Every lead from the cabinet enters a welding robot through this part, at the rear of its base. Measured from the robot's middle and the floor, the box face behind it reaches 172 mm to each side and from 12 to 160 up. Its opening spans 151 to each side and 30 to 142 up, and M5 threads lie at −160, 0 and 160, at 21 and 151 up.

It holds two rectangular connectors (cut-out 35 by 86, M4 screws on 32 by 103, 49 wide over the latches), a 26 mm socket with three M3 screws on a 40 mm circle, 48 across its ears, an M14 gas fitting, and an M24 welding terminal with a 50 mm flange. Behind it sit a circuit board on two M3 posts 59 apart, a battery clip and an earth screw. Plugs are pulled by hand. 400 a year.

A flat plate does all of this, so it is laser cut from steel, tapped and powder coated. For coating, the threads are plugged and a 22 mm spot round the earth screw is masked on the inside, because the earth lug needs bare steel. I make it 4 mm thick so that the M4 connector screws get a full diameter of thread. They then go in from outside, and nobody has to hold nuts in the box.

The connectors stand side by side, 44 and 112 mm right of the middle. At that 68 mm pitch, 19 mm stays free between their latches for fingers. The welding terminal and the socket share the left side, 55 mm apart; their flanges need 25 + 24 = 49. The gas fitting sits beside the socket. Round fittings get holes 0.5 mm over their thread or body. The posts, battery clip and earth screw use tapped holes between the cut-outs. The outline is 342 by 148 mm with 7 mm corners, and six 5.5 mm holes meet the box's threads.

The part in CadQuery (millimetres):

```python
"""Panel."""

import math
import cadquery as cq

CLEAR = {3: 3.4, 4: 4.5, 5: 5.5, 6: 6.6, 8: 9, 10: 11, 12: 13.5}
BOX_X = 172
BOX_Z0 = 12
BOX_Z1 = 160
BOX_CORNER = 7
PANEL_T = 4
PANEL_SCREWS = [(x, z) for x in (-160, 0, 160) for z in (BOX_Z0 + 9, BOX_Z1 - 9)]
HOODS, HOOD_CUTOUT, HOOD_HOLES = [(44, 82), (112, 82)], (35, 86), (32, 103)  # size 16B
FEEDER_SOCKET, FEEDER_SOCKET_D, FEEDER_SOCKET_PCD = (-97, 118), 26, 40
GAS_FITTING, GAS_THREAD = (-47, 119), 14
WELD_TERMINAL, WELD_THREAD = (-101, 63), 24
BOARD_POSTS = [(-16, 64), (-16, 123)]
BATTERY_CLIP = (-43, 56)
PANEL_EARTH = (78, 112)


def ring(at, pcd, count, start=0):
    """The points of a bolt circle."""
    angles = [math.radians(start + 360 * k / count) for k in range(count)]
    return [(at[0] + pcd / 2 * math.cos(a), at[1] + pcd / 2 * math.sin(a)) for a in angles]


def bore(points, d):
    """Plain holes through the panel."""
    return cq.Workplane("XZ").pushPoints(points).circle(d / 2).extrude(PANEL_T)


HOOD_SCREW_SPOTS = [(x + u * HOOD_HOLES[0] / 2, z + v * HOOD_HOLES[1] / 2) for x, z in HOODS for u in (-1, 1) for v in (-1, 1)]
PANEL_TAPS = [
    (HOOD_SCREW_SPOTS, 4),  # connector screws
    (ring(FEEDER_SOCKET, FEEDER_SOCKET_PCD, 3, 90), 3),  # socket screws
    (BOARD_POSTS, 3),  # board posts
    ([BATTERY_CLIP, PANEL_EARTH], 4),  # battery clip and earth
]

w, h = HOOD_CUTOUT
panel = (
    cq.Workplane("XZ")
    .center(0, (BOX_Z0 + BOX_Z1) / 2)
    .rect(2 * (BOX_X - 1), BOX_Z1 - BOX_Z0)
    .extrude(PANEL_T)
    .edges("|Y")
    .fillet(BOX_CORNER)
)
panel = panel.cut(cq.Workplane("XZ").pushPoints(HOODS).rect(w, h).extrude(PANEL_T).edges("|Y").fillet(2))
panel = panel.cut(bore(PANEL_SCREWS, CLEAR[5]))
for spot, d in ((FEEDER_SOCKET, FEEDER_SOCKET_D), (GAS_FITTING, GAS_THREAD), (WELD_TERMINAL, WELD_THREAD)):
    panel = panel.cut(bore([spot], d + 0.5))
for spots, d in PANEL_TAPS:
    panel = panel.cut(bore(spots, d))

result = panel
```
